The back of a photo booth robot is a flat that leans forward by 7°. Behind its 3 mm plastic skin lies this part, which stiffens the skin, carries a door of about 1 kg, and ties the rear ends of six horizontal steel bars, three a side, whose inner faces are 214 mm apart. A printer 204 mm wide must pass.

Heights run up the flat from its foot, and x to the right as seen from behind. The skin's door opening is 230 × 684 mm, centred at 370; the door shuts flush in it, against this part, and its lock's cam reaches x = 121. An opening for switch gear, 206 × 116 mm, is centred at 805. M4 screws arrive from outside at x = -132 (heights 124, 156, 584, 616), x = 128 (140, 600) and x = ±120 (750, 860). Between its round edges the flat is 281 × 885 mm, centred at 450. We build 200 a year.

Door, skin and switch gear all need threads in one plane, so one flat plate serves all three. It measures 278 × 876 mm in 2 mm mild steel, laser-cut, welded to the six bars and powder coated with them.

The door's window is 214 × 668 mm, 8 mm smaller than the skin's opening on every side. That rim is what the door shuts against. The window's sides also line up with the inner faces of the bars, so nothing narrows the printer's way: 5 mm stays free at each side. The lock's cam hooks 14 mm behind the edge.

The upper window repeats the skin's 206 × 116 mm opening. A 43 mm bar remains between the windows and 24 mm or more at top and bottom.

Two millimetres is too thin for a sound M4 thread, and a loose nut would be hard to hold behind the skin. Ten 5.4 mm holes therefore take self-clinching nuts.

The model, in CadQuery:

```python
"""Door frame."""

import cadquery as cq

SIDES = (-1, 1)


def corners(x, y, about=(0, 0)):
    return [(about[0] + a * x, about[1] + b * y) for a in SIDES for b in SIDES]


CLINCH = {4: (5.4, 7.9), 5: (6.4, 8.7)}  # self-clinching nuts: hole, body
BACK_PAD = (296, 900, 120, 12)
DOOR_OPENING = (230, 684)
DOOR_MID = 370
DOOR_R = 12
DOOR_REBATE = 8
DOOR_FRAME, DOOR_FRAME_T = (278, 876), 2
HINGE_FIX = (17, 16)
HINGES = [(-DOOR_OPENING[0] / 2, DOOR_MID + s * 230) for s in SIDES]
HINGE_BOLTS = {leaf: [(x + leaf * HINGE_FIX[0], y + s * HINGE_FIX[1]) for x, y in HINGES for s in SIDES] for leaf in SIDES}
SWITCH_OPENING = (206, 116)
SWITCH_MID = 805
SWITCH_BOLTS = corners(120, 55, (0, SWITCH_MID))
RIM_BOLTS = [(128, y) for x, y in HINGES]
FRAME_BOLTS = [*HINGE_BOLTS[-1], *SWITCH_BOLTS, *RIM_BOLTS]


def rounded_plate(size, y, radius):
    return (
        cq.Workplane("XY")
        .center(0, y)
        .rect(*size)
        .extrude(DOOR_FRAME_T)
        .edges("|Z")
        .fillet(radius)
    )


frame = (
    rounded_plate(DOOR_FRAME, BACK_PAD[1] / 2, 22)
    .cut(rounded_plate([size - 2 * DOOR_REBATE for size in DOOR_OPENING], DOOR_MID, 6))
    .cut(rounded_plate(SWITCH_OPENING, SWITCH_MID, DOOR_R))
    .faces(">Z")
    .workplane(origin=(0, 0, 0))
    .pushPoints(FRAME_BOLTS)
    .hole(CLINCH[4][0])
)

result = frame
```
